- Function: stops a server rail's head from being pulled off its rack post. It carries no weight.
- Datum: x = 0 at the head's front face, positive into the rack; y = 0 at the post's inner edge, positive over the post.
- Post: 2 to 3 mm thick. Its outer face lies at x = 7 with square holes and at x = 13 with round ones.
- The post must push the part aside as the head goes on, and the part must then spring back behind it.
- The head guides it along y, in a space from x = 1.5 to 4.9 and a slot 1.9 mm high. Travel is 3.1 mm.
- A plastic button, which the springs push, must be keyed to it between y = 10 and 16. The button fills x = 0 to 4.7 there.
- The head's pegs reach x = 22 and should enter first.
- Pull: 200 N on one head.
- Greased, dry rooms; 400,000 a year.

Everything the hook does lies in one plane, so it is a flat blank, 1.5 mm thick, with ramps and teeth in its outline. One stroke of a compound die makes it.

A 3 mm wide bar slides in the head, and an arm runs back to x = 21.4, just short of the peg tips. The arm has two teeth, because the post sits at two depths. Each has a square back 3.2 mm behind the post's outer face, so even a 3 mm post would fit. The teeth overlap the post by 2.25 mm, and the 3.1 mm travel clears it by 0.85 mm. Sloping fronts let the post push the hook aside.

The arm is 2.7 mm wide. A 200 N pull, about 2.85 mm off its centreline, gives some 310 MPa of bending and 50 MPa of tension. Mild steel would yield, so it is C45 hardened to 38 HRC, then zinc plated, baked and greased.

A step and a lug at the outer end key it to the button.

CAD program (OpenSCAD, mm):

```openscad
// Hook. x is as in the brief; y = 0 lies 1.75 mm short of the post's inner edge, which is at y = 1.75 here.

$fn = 96;

T = 1.5;
PLAY = 0.2;  // a side; the hook is greased with lithium grease, NLGI 2
POST_T = 3;  // thickest post
ROUND_HOLE = 7.1;
SEAT = 7;  // the face that bears on the post; the floor under it takes the hook's pull
STEP_L = 6.4;
PEG = 6.6;
STEP_CONE = 35;  // degrees a side: the cone on the head's pegs, which seats in a round hole
ROUND_SEAT = SEAT + STEP_L - (ROUND_HOLE - PEG) / 2 / tan(STEP_CONE);
BAR_X = T + PLAY;  // the hook's bar in the block
BAR_W = 3;
RIB_X = 2.5;
RIB_Y = 11.8;
LUG_X = 1;
LUG_Y = 14.2;
LUG_END = 17.5;
TOOTH_Y = 4;
ARM_Y = -1.2;
NOSE = 21.4;
LAND = 0.25;
TEETH = [for (seat = [SEAT, ROUND_SEAT]) seat + POST_T + PLAY];  // for square holes, for round holes

// corners: x, y and, where the corner is rounded, its radius
HOOK = [
    [BAR_X, ARM_Y, 1], [BAR_X, RIB_Y, 0.3], [RIB_X, RIB_Y, 0.3], [RIB_X, LUG_Y, 0.3],
    [LUG_X, LUG_Y, 0.3], [LUG_X, LUG_END, 0.5],
    [BAR_X + BAR_W, LUG_END, 0.5], [BAR_X + BAR_W, T, 0.8],
    [TEETH[0], T, 0.3], [TEETH[0], TOOTH_Y], [TEETH[0] + LAND, TOOTH_Y], [ROUND_SEAT + 0.25, T, 0.8],
    [TEETH[1], T, 0.3], [TEETH[1], TOOTH_Y], [TEETH[1] + LAND, TOOTH_Y],
    [NOSE - 0.7, 1.7, 2], [NOSE, 0.6, 0.8], [NOSE, ARM_Y, 0.8]
];

width = T;

function xy(c) = [c[0], c[1]];
function unit(v) = v / norm(v);

// Points of the arc of radius r that rounds corner p between its neighbours a and b.
function arc(a, p, b, r) =
    let (
        u = unit(a - p),
        v = unit(b - p),
        half = acos(u * v) / 2,
        centre = p + unit(u + v) * r / sin(half),
        start = p + u * r / tan(half) - centre,
        turn = sign(cross(v, u)) * (180 - 2 * half),
        steps = ceil(abs(turn) / 360 * $fn)
    )
    [for (i = [0 : steps])
        let (t = turn * i / steps)
        centre + [start[0] * cos(t) - start[1] * sin(t), start[0] * sin(t) + start[1] * cos(t)]];

function rounded(corners) =
    let (n = len(corners))
    [for (i = [0 : n - 1])
        let (c = corners[i])
        each len(c) == 3
            ? arc(xy(corners[(i + n - 1) % n]), xy(c), xy(corners[(i + 1) % n]), c[2])
            : [c]];

module hook() {
    linear_extrude(height = width, center = true)
        polygon(rounded(HOOK));
}

hook();
```
